A technician opens the robot's side several times a year to reach fuses and wheel screws. The panel there should come off quickly with one hand tool, and go back without searching for its place. One design should serve both sides: 4,000 a year.

Datum: the floor at the vehicle's middle; x outward, y along, z up, in mm.
- Outer limit: x 415.
- Chassis: milled faces at x 410.6 with M5 threads at y ±175, z 58. Rough castings: below z 43.5, and inboard of x 409 up to z 73.
- Cover above: its edge arches from z 248 at y 0 to 213 at y ±262. It carries upright studs, 5.5 thick, at x 388, y ±192, hanging 3.6 down from z 219 to heads 10 across.
- End panels: edges from y ±214 at z 73 to ±263 at z 213.

Expect knocks from trolleys and shoes. Silver, like the cover.

Tough, paintable and needed 4,000 times a year, the panel is injection moulded in ABS, 3.5 mm thick. It is the same toward both ends, so one mould serves left and right.

Two screws hold the lower edge, through 6.5 mm holes that leave room for the plastic to grow. The upper edge has two forks, 3 mm thick, that slide over the studs. Their prongs spring about 0.35 mm each, then close round the stud in a 5.6 mm hole. The forks open inward, the way the mould's core draws, so no slides are needed; the holes across them are drilled afterwards.

Four upright ribs, 8 mm deep, stiffen the face against knocks.

The outline keeps a 1 mm seam to the cover and the end panels, and 2.5 mm above the rough castings. Its lower corners have a 35 mm radius. The face is slightly crowned along the vehicle, to run on into the end panels. It lies square to the mould's draw, so it needs no draft.

CAD program (CadQuery, mm):

```python
"""Side panel."""

import math
import cadquery as cq

WIDTH = 830
HEIGHT = 275
SIDE_CROWN = 17000                           # radius of the sides in plan
WALL, SEAM = 3.5, 1                          # covers
SHOULDER_TOP = (392, 271)                    # radius and height at which the shoulder's curve starts
SHOULDER = {0: (403, 268, 426, 222), 10: (407, 267, 433, 220), 20: (422, 263, 457, 211), 30: (454, 255, 496, 192),
            40: (491, 243, 545, 179), 50: (502, 240, 547, 181), 60: (504, 241, 548, 182), 70: (505, 242, 548, 184),
            80: (506, 243, 548, 185), 90: (506, 243, 548, 185)}      # degrees from the side: its knee and its foot
ARCH_TOP, ARCH_END, SEAM_KNEE, SEAM_NOSE = 248, (262, 213), (292, 222), (508, 237)      # the top shell's rim: y, z
SIDE_FOOT_Y, SIDE_BOTTOM, SIDE_CORNER = 203, 46, 35
SIDE_SCREW = (175, 58)
SIDE_RIBS = (-120, -40, 40, 120)
TAB_Z, TAB_W, TAB_T, TAB_GAP = 219, 18, 3, 0.3      # forks that snap the panels onto studs under the top shell
SNAP_HOLE = 5.6
PANEL_HOLE = 6.5                             # the panels' screws leave room for ABS to grow
SIDE_TAB = (388, 192)


def tan(degrees):
    return math.tan(math.radians(degrees))


def polar(r, degrees):
    return r * math.cos(math.radians(degrees)), r * math.sin(math.radians(degrees))


def side_x(y):
    return WIDTH / 2 - y * y / (2 * SIDE_CROWN)


def shoulder_section(degrees, inset):
    """What lies above the shoulder, in the upright plane at that angle from the right side."""
    row = SHOULDER[min(abs(degrees), abs(180 - degrees))]
    top, knee, foot = cq.Vector(*SHOULDER_TOP), cq.Vector(*row[:2]), cq.Vector(*row[2:])
    roof, bevel = (cq.Vector(b.y - a.y, a.x - b.x).normalized() for a, b in ((top, knee), (knee, foot)))
    top, knee, foot = top + roof * inset, knee + (roof + bevel) * (inset / (1 + roof.dot(bevel))), foot + bevel * inset
    upright = cq.Plane((0, 0, 0), (*polar(1, -degrees), 0), (*polar(1, -degrees - 90), 0))
    return (
        cq.Workplane(upright)
        .bezier([(p.x, p.y) for p in (top, knee, knee, foot)])
        .lineTo(foot.x, 300)
        .lineTo(top.x, 300)
        .close()
        .val()
    )


def skin(inset=0):
    """The right side of the solid that all covers are cut from."""
    end = side_x(600) - inset
    return (
        cq.Workplane("XY")
        .moveTo(300, -600)
        .lineTo(end, -600)
        .threePointArc((WIDTH / 2 - inset, 0), (end, 600))
        .lineTo(300, 600)
        .close()
        .extrude(SHOULDER_TOP[1] - 1.5 - inset)
        .intersect(cq.Workplane("XY").box(1000, 2 * 290, 600))
        .cut(cq.Solid.makeLoft([shoulder_section(a, inset) for a in range(-50, 231, 10)]))
    )


def above_seam(lift=0):
    """All that lies above the top shell's rim."""
    nose = (700, SEAM_NOSE[1] + (700 - SEAM_NOSE[0]) * (SEAM_NOSE[1] - SEAM_KNEE[1]) / (SEAM_NOSE[0] - SEAM_KNEE[0]))
    right = [ARCH_END, SEAM_KNEE, nose, (700, 340)]
    return (
        cq.Workplane("YZ", origin=(0, 0, lift))
        .polyline(right + [(-y, z) for y, z in right[::-1]])
        .threePointArc((0, ARCH_TOP), ARCH_END)
        .close()
        .extrude(600)
    )


def slant_y(z):
    """The joint between side panel and end panel."""
    return SIDE_FOOT_Y + (ARCH_END[0] - SIDE_FOOT_Y) * (z - SIDE_BOTTOM) / (ARCH_END[1] - SIDE_BOTTOM)


def tab(screw, length):
    """A drafted fork that opens inward, along which the core draws. Its prongs spring 0.35 each to pass the stud."""
    x, y = screw
    z = TAB_Z - TAB_GAP - TAB_T / 2
    lug = cq.Solid.makeLoft(
        [
            cq.Workplane("YZ", origin=(x + w, y, z))
            .rect(TAB_W + 2 * w * tan(1), TAB_T + 2 * w * tan(0.55) - lead)
            .val()
            for w, lead in ((-9, 1.2), (-4, 0), (length, 0))
        ],
        True,
    )
    half = [(-10, 4.2), (-4.5, 2.45), (17, 2.2)]
    slot = (
        cq.Workplane("XY", origin=(x, y, z - TAB_T))
        .polyline(half + [(w, -v) for w, v in half[::-1]])
        .close()
        .extrude(2 * TAB_T)
        .edges("|Z")
        .edges(">X")
        .fillet(2)
    )
    return cq.Workplane(obj=lug).cut(slot)


SIDE_SNAPS = [(SIDE_TAB[0], side * SIDE_TAB[1]) for side in (1, -1)]


def side_outline():
    """The side panel seen from the side, running on past its arch."""
    foot, head = slant_y(SIDE_BOTTOM), slant_y(HEIGHT)
    corners = [(-foot, SIDE_BOTTOM), (foot, SIDE_BOTTOM), (head, HEIGHT), (-head, HEIGHT)]
    return cq.Sketch().polygon(corners + corners[:1]).vertices("<Y").fillet(SIDE_CORNER).reset()


def side_panel_zone():
    inner = WIDTH / 2 - WALL
    room = skin(WALL)
    for at in SIDE_SNAPS:
        room = room.cut(tab(at, 28))
    for y in SIDE_RIBS:
        rib = (
            cq.Workplane("YZ", origin=(inner + 1, y, 150))
            .rect(2.1, 140)
            .workplane(offset=-9)
            .rect(2.1 - 2 * 9 * tan(1), 140 - 2 * 9 * tan(1))
            .loft(ruled=True)
        )
        room = room.cut(rib)

    zone = (
        cq.Workplane("YZ", origin=(inner, 0, 0))
        .placeSketch(side_outline())
        .extrude(8, taper=0.6)
        .union(cq.Workplane("YZ", origin=(inner, 0, 0)).placeSketch(side_outline()).extrude(-45))
        .cut(above_seam(-SEAM))
        .cut(room)
    )
    for s in (1, -1):
        zone = zone.cut(
            cq.Solid.makeCone(
                PANEL_HOLE / 2,
                PANEL_HOLE / 2 - 9 * tan(1),
                9,
                cq.Vector(inner - 3, s * SIDE_SCREW[0], SIDE_SCREW[1]),
                cq.Vector(1, 0, 0),
            )
        )
    return zone


snap_holes = (
    cq.Workplane("XY", origin=(0, 0, TAB_Z - 2 * TAB_T))
    .pushPoints(SIDE_SNAPS)
    .circle(SNAP_HOLE / 2)
    .extrude(2 * TAB_T)
)

result = skin().intersect(side_panel_zone()).cut(snap_holes)
```
